A servo motor's terminal box is screwed to the flat top of its frame, and the joint must keep out dust, and water when the motor lies 1 m deep in it for 30 minutes (IP67). This part seals it.

Datum: the box's centre; x along the motor, y across.
- The box's foot is 80 x 64 mm with 5.5 mm corners. Its sealing land is about 4 mm wide.
- Four round metal pads, 7.5 mm across, surround the screws at (±35.5, ±26.5). They stop the foot 0.8 mm above the frame and must touch bare metal.
- Inside the box, plugs pass through a frame slot of 12 x 36 mm centred at (29, 0).
- An earth terminal reaching 4.3 mm round its screw sits at (-8, 22.5), its lead running towards y = 0. A set screw at (-8, -14.75) must stay reachable.
- The frame's top is free for 1.5 mm or more beyond the foot's ends.
- 3,000 a year.

The stops leave 0.8 mm, so a 1 mm sheet is squeezed by 20%, enough to seal without crushing. NBR sheet cut with a steel-rule die suits a flat part with simple openings.

The four holes are 8 mm, which lets the 7.5 mm pads through to the metal. At the foot's own length of 80 mm, only 0.5 mm of rubber would remain outside each hole. I make the gasket 81.4 mm long, which leaves 1.2 mm, so it stays in one piece when handled. Those strips do not seal; the sealing line runs inside the screws.

One window of 12 x 36 mm matches the plug slot. A second, 36 x 55 mm and centred at x = -8, clears the earth terminal and the set screw. The 13 mm web between them keeps the sheet from stretching out of shape as it is laid down.

CAD program (CadQuery, mm):

```python
"""Box gasket."""

import cadquery as cq

GASKET_T = 1
STOP_D, STOP_PLAY = 7.5, 0.5  # bare pads round the box's screws, which limit the gasket's squeeze and carry the earth across
LEAD_SLOT_AT, LEAD_SLOT_W, LEAD_SLOT_L, LEAD_SLOT_R = 137, 12, 36, 3  # under the terminal box
EARTH_AT = 100
BOX_AT = 108
BOX_L = 80
BOX_W = 64
BOX_FOOT_R = 5.5
BOX_SCREW_X = 35.5
BOX_SCREW_Y = 26.5


def corners(x, y):
    return [(x, y), (-x, y), (-x, -y), (x, -y)]


def pad(length, width, radius, centre=(0, 0)):
    return (
        cq.Workplane("XY")
        .center(*centre)
        .rect(length, width)
        .extrude(GASKET_T)
        .edges("|Z")
        .fillet(radius)
    )


BOX_SCREWS = corners(BOX_SCREW_X, BOX_SCREW_Y)
BOX_GASKET_L = BOX_L + 1.4
GASKET_WINDOWS = [(36, 55, 3, EARTH_AT - BOX_AT), (LEAD_SLOT_W, LEAD_SLOT_L, LEAD_SLOT_R, LEAD_SLOT_AT - BOX_AT)]

gasket = pad(BOX_GASKET_L, BOX_W, BOX_FOOT_R)
for *size, middle in GASKET_WINDOWS:
    gasket = gasket.cut(pad(*size, (middle, 0)))
gasket = gasket.cut(
    cq.Workplane("XY")
    .pushPoints(BOX_SCREWS)
    .circle((STOP_D + STOP_PLAY) / 2)
    .extrude(GASKET_T)
)

result = gasket
```
